- Takes the motor's belt on the intermediate shaft of a robot's wrist drive.
- Datum: the face of a shim ring on top of the shaft's upper bearing; heights go up from there.
- Shaft: 8 mm, with a flat 0.5 mm deep between heights 12 and 18. An M8 thread follows from 18 to 26, where a 4 mm nut clamps the pulley down on the shim.
- Belt: HTD 3M, 9 mm wide, at heights 1 to 10. The motor's pulley has 16 teeth and flanges; the reduction is 16:54.
- Load: 1.6 N m peak, in both directions, without slip.
- Needed: 40 a year, one in each arm. Covered, dry.

Fifty-four teeth of 3 mm pitch make a pulley 50.8 mm across. I turn it from toothed bar in 6061-T6, so no teeth have to be cut for 40 pieces.

The toothed part is 11 mm wide for the 9 mm belt, which leaves 1 mm at each edge. It sits at the bottom, right on the shim, and the hub points up. The belt's pull, 1.6 N m over 25.8 mm or about 62 N, then acts close to the bearing. With the hub below, its lever would be 9 mm longer.

The hub is 18 mm across and 9 mm high. An M4 set screw enters it at height 15, in the middle of the shaft's flat. The flat carries the reversing torque, about 400 N at the shaft's surface, helped by the nut's clamping. The whole pulley is 20 mm high, so the nut lands on full thread with some to spare.

The model, in FreeCAD:

```python
"""Layshaft pulley, drawn upside down: z = 0 is the hub's free end, at height 20, and z = 20 is the face on the shim."""

from math import asin, cos, degrees, pi, radians, sin

import FreeCAD as App
import Part
from FreeCAD import Vector


def polar(radius, angle, about=Vector(0, 0, 0)):
    return about + Vector(radius * cos(radians(angle)), radius * sin(radians(angle)), 0)


BELT_PITCH = 3
PITCH_LINE = 0.38
BELT_WIDTH = 9
GROOVE_DEPTH, GROOVE_R, GROOVE_FLANK, TOOTH_TIP_R, TOOTH_WIDTH = 1.28, 0.91, 7, 0.3, BELT_WIDTH + 2  # ISO 13050 H3M
J4_TEETH = (16, 54)
PULLEY_HUB = 18
LAYSHAFT_D = 8
LAY_PULLEY_HUB = 9
LAY_SCREW_Z = 5


def pulley_radius(teeth):
    return teeth * BELT_PITCH / (2 * pi) - PITCH_LINE


def pulley_section(teeth):
    """Round roots, flanks that open outward and rounded tips."""
    r = pulley_radius(teeth)
    pitch = 360 / teeth
    root = Vector(r - GROOVE_DEPTH + GROOVE_R, 0, 0)
    normal = 90 + GROOVE_FLANK

    # The tip rounding touches both the flank and the outer circle
    offset = root.x * cos(radians(normal)) + GROOVE_R + TOOTH_TIP_R
    tip_angle = GROOVE_FLANK + degrees(asin(offset / (r - TOOTH_TIP_R)))
    tip = polar(r - TOOTH_TIP_R, tip_angle)

    upper = [
        polar(GROOVE_R, normal, root),
        polar(TOOTH_TIP_R, normal - 180, tip),
        polar(TOOTH_TIP_R, (normal - 180 + tip_angle) / 2, tip),
        polar(r, tip_angle),
    ]
    lower = [Vector(p.x, -p.y, 0) for p in upper]

    # One groove and the land after it, anticlockwise
    groove = [
        Part.Arc(lower[3], lower[2], lower[1]).toShape(),
        Part.LineSegment(lower[1], lower[0]).toShape(),
        Part.Arc(lower[0], polar(GROOVE_R, 180, root), upper[0]).toShape(),
        Part.LineSegment(upper[0], upper[1]).toShape(),
        Part.Arc(upper[1], upper[2], upper[3]).toShape(),
        Part.Arc(upper[3], polar(r, pitch / 2), polar(r, pitch - tip_angle)).toShape(),
    ]
    edges = [e.rotated(Vector(0, 0, 0), Vector(0, 0, 1), k * pitch) for k in range(teeth) for e in groove]
    return Part.Face(Part.Wire(edges))


teeth = pulley_section(J4_TEETH[1]).extrude(Vector(0, 0, TOOTH_WIDTH))
teeth.translate(Vector(0, 0, LAY_PULLEY_HUB))
hub = Part.makeCylinder(PULLEY_HUB / 2, LAY_PULLEY_HUB)
bore = Part.makeCylinder(LAYSHAFT_D / 2, LAY_PULLEY_HUB + TOOTH_WIDTH)
screw = Part.makeCylinder(4 / 2, PULLEY_HUB / 2, Vector(0, 0, LAY_SCREW_Z), Vector(1, 0, 0))

result = teeth.fuse(hub).removeSplitter().cut(bore).cut(screw)
Part.show(result)
```
